Design the top of a pool cleaner's hull, which closes the chassis, carries a lift-out basket with 1 kg of wet debris and takes 150 N forward or upward at the handle (y 216, z 47). From the machine's centre and the chassis's rim (x ±150, y −157 to 140; lugs at x ±154.2, y −62, 42, 122), it meets at z 32 the basket (x ±122.5, y −67 to 95, hollowed to radius 64 about y −72, hand rim to x ±131) and a 74 mm pump duct at y −70, while the lid turns 100° on 4 mm pins at x ±97, y −170, z 38 and hooks on at x ±21, y 167. It also holds handle (±103, 180; ±38, 212), side shells (±157, 96/−8/−84; ±126, −145), front cover (±74, 168), outlet grille (±30, −112) and a float (±76, −124.5), in sun and chlorine, 20,000 a year.

Sun and chlorine point to ASA, and one injection moulding can hold all these interfaces in place. I make a 3 mm plate with a skirt down to the chassis's rim, and run the plate forward as a loop under the handle.

That loop is the weak place. In a level lift 150 N act 76 mm ahead of the chassis wall, about 11 N m. Three ribs on each side, 14 mm deep at the wall, carry it, with a diagonal rib from each front corner that falls from 26 to 5 mm. The edge that fingers close on is rounded.

The basket's opening leaves 0.5 mm of play. On each side a closed well, 20 × 34 mm and 14 deep, reaches 5 mm under its rim for the fingers.

The hinge arms are 6 mm thick with 4.3 mm eyes, and their rear faces stop the lid. The stop is close to the pin, so a 2.2 mm rib runs on from each arm along the plate. A rear slide forms the arms, and side pins the eyes.

CAD program (CadQuery, mm):

```python
"""Deck. x runs across, +y toward the handle, z up; z = 0 lies 160 mm below the chassis's rim."""

import math
import cadquery as cq

WALL = 3
DRAFT = 0.6  # usual draft of mouldings, degrees
SIDES = (1, -1)
X, Z = cq.Vector(1, 0, 0), cq.Vector(0, 0, 1)
SMALL = 2.9
MID = 3.5
PIN_FREE = 4.3
TUB_X = 150
TUB_REAR = -157
TUB_FRONT = 140
TUB_TOP = 160
DECK_SCREWS_X, DECK_SCREWS_Y = 154.2, (-62, 42, 122)
REAR_FLOAT_Y = -124.5
REAR_FLOAT_PEG = 76
PEG_D, PEG_L = 4, 14
DECK_Z = 192
SHELL_WALL = 3.5
SEAM = 0.6
SHELL_SCREWS = [(157, 96), (157, -8), (157, -84), (126, -145)]
FRONT_SCREWS = [(s * 74, 168) for s in SIDES]
DECK_CORNER = ((149, -100), (105, TUB_REAR), 166)  # the sloped rear corners: two points on top, and the corner's height
DUCT_PANEL, PANEL_STEP = (92, 112, 146, 1.5), (48, 124, 0.7)  # half width, from, to, height; the step in its rear edge: half width, to, depth
DECK_SEAM, DECK_VENT, DECK_BEAD = (122, 148.5), (74, 162), ((123, 111), (120, 126), (112, 138))
HAND_Y, GRIP_TOP, GRIP_EDGE = 184, 207, 2.5
BRACE_AT, BRACE_ANGLE, BRACE_L, BRACE_DEPTH, BRACE_T = (148, 138.5), 32, 74, (26, 5), 2.2  # ribs from the deck's front corners to the roots of the grip
FINGER_X, FINGER_Y = 46, 174  # the recess for the fingers, between latch and handle
FINGER_R = 10
LID_RIM = [(0, 226), (59, 215), (97, 199), (128, 176), (152, 147), (168, 104), (175, 53), (177, 3), (174, -49), (164, -96), (147, -135), (121, -161),
           (74, -178), (0, -185)]
LID_Z = DECK_Z + 1
LID_SEAM_Y = 158
WINDOW_Y = 57
WINDOW_R = 151
HANDLE_SCREWS = [(s * x, y) for x, y in ((103, 180), (38, 212)) for s in SIDES]
PUMP_Y = -70
KNUCKLE_X = 97
HINGE_Y, HINGE_Z, HINGE_ARM, LID_OPEN = -170, 198, 6, 100
ARM_RIB_Y, ARM_RIB_T = -112, 2.2  # a rib runs on from each hinge arm along the deck, under the lid's rim
HOOK_X = 21
HOOK_W = 14
HOOK_Y = 167.3
BASKET_WALL = 2.2
BASKET_TOP = DECK_Z + 3
BASKET_SIDE = ((82, 36), (121, BASKET_TOP))  # x, z
BASKET_FRONT = ((52, 36), (94, BASKET_TOP))  # y, z
BASKET_REAR = ((-45, 118), (-66, BASKET_TOP))
BAY_Y = -72
BAY_R = 66
BASKET_PLAY = 0.5  # in the deck
LIFT_X, LIFT_Y, LIFT_DEPTH, LIFT_R, LIFT_WALL = (126, 146), (-66, -32), 14, 5, 2  # wells in the deck, under the lid's rim, where fingers get under the basket's rim
DUCT_BORE = 70
GRILLE_SCREWS = [(s * 30, -112) for s in SIDES]


def outline(points):
    """A flat sketch through points (u, v), or (u, v, corner radius)."""
    sketch = cq.Sketch().polygon([p[:2] for p in [*points, points[0]]])
    for u, v, *radius in points:
        if radius:
            sketch = sketch.vertices(cq.selectors.NearestToPointSelector((u, v, 0))).fillet(radius[0]).reset()
    return sketch


def oblong(u0, u1, v0, v1, *radius):
    return [(u0, v0, *radius), (u1, v0, *radius), (u1, v1, *radius), (u0, v1, *radius)]


def pad(shape, start, end, axis="z", draft=0):
    """Extrudes an outline or sketch along an axis; with draft it narrows toward the end."""
    plane, sign = {"x": ("YZ", 1), "y": ("XZ", -1), "z": ("XY", 1)}[axis]
    sketch = outline(shape) if isinstance(shape, list) else shape
    return cq.Workplane(plane).workplane(offset=sign * start).placeSketch(sketch).extrude(sign * (end - start), taper=draft)


def rod(at, way, d, length, draft=0):
    """A round pin from a point along a way; with draft it narrows, with negative draft it widens."""
    at = cq.Vector(*at)
    if draft:
        return cq.Solid.makeCone(d / 2, d / 2 - lean(length, draft), length, at, way)
    return cq.Solid.makeCylinder(d / 2, length, at, way)


def turned(profile, at=(0, 0, 0)):
    """Revolves a profile of (radius, height) about the vertical through a point."""
    return cq.Workplane("XZ", origin=at).placeSketch(outline(profile)).revolve(360, (0, 0), (0, 1))


def pilot(screw):
    return round(0.8 * screw, 1)


def clear(screw):
    return screw + 0.4


def boss(body, mouth, screw, length, depth):
    """Adds a screw boss from its mouth down into the piece, with its pilot hole and lead-in."""
    return body.union(rod(mouth, -Z, 2.2 * screw, length, -DRAFT)).cut(pilot_hole(mouth, screw, depth))


def pilot_hole(mouth, screw, depth):
    r = pilot(screw) / 2
    return turned([(0, -depth), (r + 0.02 - lean(depth), -depth), (r + 0.02, -0.6), (r + 0.4, 0), (0, 0)], mouth)


def blade(profile, middle, thick, root, tip, axis="x"):
    """A rib square to x or y that thins, for draft, from the height of its root to that of its tip."""
    less = lean(abs(tip - root))
    section = [(middle + s * (thick / 2 - e), z) for s, e, z in ((-1, 0, root), (1, 0, root), (1, less, tip), (-1, less, tip))]
    return pad(profile, middle - thick, middle + thick, axis).intersect(pad(section, -300, 300, "y" if axis == "x" else "x"))


def lean(length, draft=DRAFT):
    return length * math.tan(math.radians(draft))


def along(line, z):
    """Where a line through two points (u, z) is at the height z."""
    (u0, z0), (u1, z1) = line
    return u0 + (u1 - u0) * (z - z0) / (z1 - z0)


def oval(half, spacing):
    """A closed smooth outline through its right half, which runs from front to rear."""
    knots = [0]
    for a, b in zip(spacing, spacing[1:]):
        knots.append(knots[-1] + math.dist(a, b))
    edges = [cq.Edge.makeSpline([cq.Vector(s * x, y, 0) for x, y in half], tangents=[X * s, X * -s], parameters=knots, scale=False) for s in SIDES]
    return cq.Sketch().face(cq.Wire.assembleEdges(edges))


def deck_plate():
    """The deck's plate ahead of the chassis, with the loop under the handle."""
    rim = oval([(x * (1 - 2 / 185), WINDOW_Y + (y - WINDOW_Y) * (1 - 2 / 170)) for x, y in LID_RIM], LID_RIM)
    front = pad(oblong(-TUB_X + 2, TUB_X - 2, TUB_FRONT - 2, 240), DECK_Z - WALL - 1, DECK_Z + 1)
    return pad(rim, DECK_Z - WALL, DECK_Z).intersect(front)


def deck_corner(side, inset):
    """The workplane of a sloped rear corner, or one that lies inside it."""
    a, b, corner = DECK_CORNER
    p, q, r = cq.Vector(side * a[0], a[1], DECK_Z), cq.Vector(side * b[0], b[1], DECK_Z), cq.Vector(side * TUB_X, TUB_REAR, corner)
    return cq.Workplane(cq.Plane(p, q - p, (q - p).cross(r - p) * side)).workplane(offset=-inset)


def deck_box(inset):
    """The deck's skirt and plate over the chassis, less a wall."""
    low, top, x = TUB_TOP - bool(inset), DECK_Z - inset, TUB_X - inset
    box = pad([(TUB_REAR + inset, low), (TUB_FRONT - inset, low), (TUB_FRONT - inset + (-0.4 if inset else 0.4), top), (TUB_REAR + inset + 0.8, top)], -x, x, "x")
    box = box.intersect(pad([(-x, low), (x, low), (x - 0.8, top), (0.8 - x, top)], -200, 200, "y"))
    for s in SIDES:
        box = box.cut(deck_corner(s, inset).rect(400, 400).extrude(100))
    return box


def grip_profile():
    """The room inside the handle's loop; the edge that the fingers close on is round."""
    r, under = WINDOW_R - 2, DECK_Z - WALL
    return [(0, under - 1), (r + GRIP_EDGE + 0.2, under - 1), (r + GRIP_EDGE + 0.2, under), (r, under, GRIP_EDGE), (r + 0.5, GRIP_TOP + 11), (0, GRIP_TOP + 11)]


def lift_wells(wall):
    """The room for the fingers on both sides of the basket, grown by a wall."""
    (inner, outer), (rear, front) = LIFT_X, LIFT_Y
    well = pad(oblong(inner - wall, outer + wall, rear - wall, front + wall, LIFT_R + wall), DECK_Z, DECK_Z - LIFT_DEPTH - wall, draft=2)
    return well.faces("<Z").edges().fillet(LIFT_R - 2 + wall).mirror("YZ", union=True)


def stop(back):
    return (HINGE_Y - back * math.cos(turn) + (HINGE_Z - LID_Z) * math.sin(turn), HINGE_Z - back * math.sin(turn) - (HINGE_Z - LID_Z) * math.cos(turn))


under, turn = DECK_Z - WALL, math.radians(LID_OPEN)
half, panel_from, panel_to, panel_h = DUCT_PANEL

hand = (
    pad(oblong(-120, 120, HAND_Y, 230), under - 1, GRIP_TOP + 1)
    .union(pad(oblong(-FINGER_X, FINGER_X, FINGER_Y, HAND_Y + 2 * FINGER_R, FINGER_R), under - 1, GRIP_TOP + 1))
    .intersect(turned(grip_profile(), (0, WINDOW_Y, 0)))
)

grip = (
    turned([(WINDOW_R - 2.5, DECK_Z - 1), (WINDOW_R + 1.4, DECK_Z - 1), (WINDOW_R + 1.1, GRIP_TOP), (WINDOW_R - 2.5, GRIP_TOP)], (0, WINDOW_Y, 0))
    .cut(turned(grip_profile(), (0, WINDOW_Y, 0)))
    .intersect(pad(oblong(-130, 130, LID_SEAM_Y + 3, 230), under, GRIP_TOP + 1, draft=2))
)

root, tip = (under - depth for depth in BRACE_DEPTH)
brace = blade([(0, under + 1), (0, root), (BRACE_L, tip), (BRACE_L, under + 1)], 0, BRACE_T, DECK_Z, root - 1, "y")

arc = cq.Edge.makeThreePointArc(*[cq.Vector(x, y, 0) for x, y in DECK_BEAD])
centre, radius = arc.arcCenter(), arc.radius()
outer, inner = [
    [(centre.x + (x - centre.x) * r / radius, centre.y + (y - centre.y) * r / radius) for x, y in DECK_BEAD]
    for r in (radius + 1, radius - 1)
]
beads = (
    cq.Workplane("XY", origin=(0, 0, DECK_Z))
    .moveTo(*outer[0])
    .threePointArc(outer[1], outer[2])
    .tangentArcPoint(inner[2], relative=False)
    .threePointArc(inner[1], inner[0])
    .tangentArcPoint(outer[0], relative=False)
    .close()
    .extrude(1)
    .mirror("YZ", union=True)
)

gap = BASKET_WALL + BASKET_PLAY
mouth_x = along(BASKET_SIDE, DECK_Z) + gap
mouth = pad(
    oblong(-mouth_x, mouth_x, along(BASKET_REAR, DECK_Z) - gap, along(BASKET_FRONT, DECK_Z) + gap, 1), under - 1, DECK_Z + 1
).cut(rod((0, BAY_Y + 0.3, under - 2), Z, 2 * (BAY_R - gap), WALL + 4))

deck = deck_box(0).cut(deck_box(WALL))
deck = deck.union(lift_wells(LIFT_WALL)).cut(lift_wells(0))
deck = deck.union(deck_plate()).cut(hand).union(grip)
deck = deck.union(pad(oblong(-half, half, panel_from, panel_to, 2), DECK_Z, DECK_Z + panel_h, draft=20))
step_x, step_to, step = PANEL_STEP
deck = deck.cut(pad(oblong(-step_x, step_x, panel_from - 2, step_to, 2), DECK_Z + panel_h, DECK_Z + panel_h - step, draft=20))
deck = deck.cut(pad(oblong(-DECK_SEAM[0], DECK_SEAM[0], DECK_SEAM[1] - SEAM, DECK_SEAM[1] + SEAM), DECK_Z, DECK_Z - SEAM, draft=20))
deck = deck.cut(rod((*DECK_VENT, DECK_Z), -Z, 2.5, WALL))
deck = deck.union(beads).cut(mouth)
deck = deck.cut(rod((0, PUMP_Y, under - 1), Z, DUCT_BORE + 5.6, WALL + 2))
for x, y in GRILLE_SCREWS:
    deck = deck.union(rod((x, y, under), -Z, 2.2 * SMALL, 7, DRAFT)).cut(pilot_hole((x, y, DECK_Z), SMALL, 8.5))
for x, y in HANDLE_SCREWS:  # cups that sink the screws' heads
    deck = deck.union(rod((x, y, DECK_Z - 1), Z, 10.6, WALL + 1, 2)).cut(rod((x, y, under), Z, 7.4, WALL + 0.3, 2))
for x, y in HANDLE_SCREWS + FRONT_SCREWS:
    deck = deck.cut(rod((x, y, under - 1), Z, clear(MID), 2 * WALL + 1))

for s in SIDES:
    deck = deck.union(rod((s * REAR_FLOAT_PEG, REAR_FLOAT_Y, under - PEG_L), Z, PEG_D, PEG_L + 1, -1))
    deck = deck.cut(pad(oblong(s * HOOK_X - HOOK_W / 2 - 1.5, s * HOOK_X + HOOK_W / 2 + 1.5, HOOK_Y - 0.3, HOOK_Y + 12), under - 1, DECK_Z + 1))
    for x in (54, 92, 114):  # ribs under the overhang carry the handle
        deck = deck.union(blade([(TUB_FRONT - 1, under + 1), (TUB_FRONT - 1, under - 14), (HAND_Y - 14.4, under - 3), (HAND_Y - 14, under + 1)],
                                s * x, 2.2, DECK_Z, under - 15))
    deck = deck.union(brace.rotate((0, 0, 0), (0, 0, 1), 90 + s * (90 - BRACE_ANGLE)).translate((s * BRACE_AT[0], BRACE_AT[1], 0)))
    nook = cq.Vertex.makeVertex(s * (BRACE_AT[0] - 2 * BRACE_T), TUB_FRONT, (root + under) / 2)
    edge = min(deck.edges().vals(), key=lambda e: e.distance(nook))
    deck = deck.newObject([edge]).fillet(WALL / 2)  # rounds the nook by the wall
    for y in DECK_SCREWS_Y:
        deck = deck.union(pad([(s * (TUB_X - 2), y - 6), (s * (DECK_SCREWS_X + 4.5), y - 4.5, 3), (s * (DECK_SCREWS_X + 4.5), y + 4.5, 3), (s * (TUB_X - 2), y + 6)],
                              TUB_TOP, TUB_TOP + WALL))
        deck = deck.cut(rod((s * DECK_SCREWS_X, y, TUB_TOP), Z, clear(MID), WALL))
    for y in (-86, 104):  # pilots that drop inside the chassis's rim
        deck = deck.union(blade([(s * x, z) for x, z in ((TUB_X - 2.7, under + 1), (TUB_X - 2.7, TUB_TOP - 2), (TUB_X - 4, TUB_TOP - 5), (TUB_X - 5, TUB_TOP - 5),
                                                         (TUB_X - 6, under + 1))], y, 2.4, DECK_Z, TUB_TOP - 6, "y"))
    top = DECK_Z - SHELL_WALL
    for x, y in SHELL_SCREWS[:-1]:
        deck = deck.union(pad(oblong(*sorted((s * (TUB_X - 2), s * x)), y - 1.3, y + 1.3), TUB_TOP, top, draft=DRAFT))
        deck = boss(deck, (s * x, y, top), MID, top - TUB_TOP, top - TUB_TOP + 1)
    x, y = SHELL_SCREWS[-1]
    deck = boss(deck, (s * x, y, top), MID, 13.5, 11.5)
    shoulder = (HINGE_Y + 8, HINGE_Z + 2.5)
    arm = [(TUB_REAR + 1, TUB_TOP), (TUB_REAR - 1, TUB_TOP), stop(13), stop(5.5), (HINGE_Y, HINGE_Z - 4.2), (HINGE_Y, HINGE_Z + 4.2),
           shoulder, (TUB_REAR + 8, DECK_Z - 1), (TUB_REAR + 2, DECK_Z - 1)]
    deck = deck.union(pad(arm, s * (KNUCKLE_X - HINGE_ARM / 2), s * (KNUCKLE_X + HINGE_ARM / 2), "x"))
    deck = deck.union(blade([(shoulder[0], DECK_Z - 1), shoulder, (ARM_RIB_Y, DECK_Z + 0.5), (ARM_RIB_Y, DECK_Z - 1)],
                            s * KNUCKLE_X, ARM_RIB_T, DECK_Z - 1, HINGE_Z + 3))
    knuckle = (s * (KNUCKLE_X - HINGE_ARM / 2), HINGE_Y, HINGE_Z)
    deck = deck.union(rod(knuckle, X * s, 8.4, HINGE_ARM)).cut(rod(knuckle, X * s, PIN_FREE, HINGE_ARM))

result = deck
```
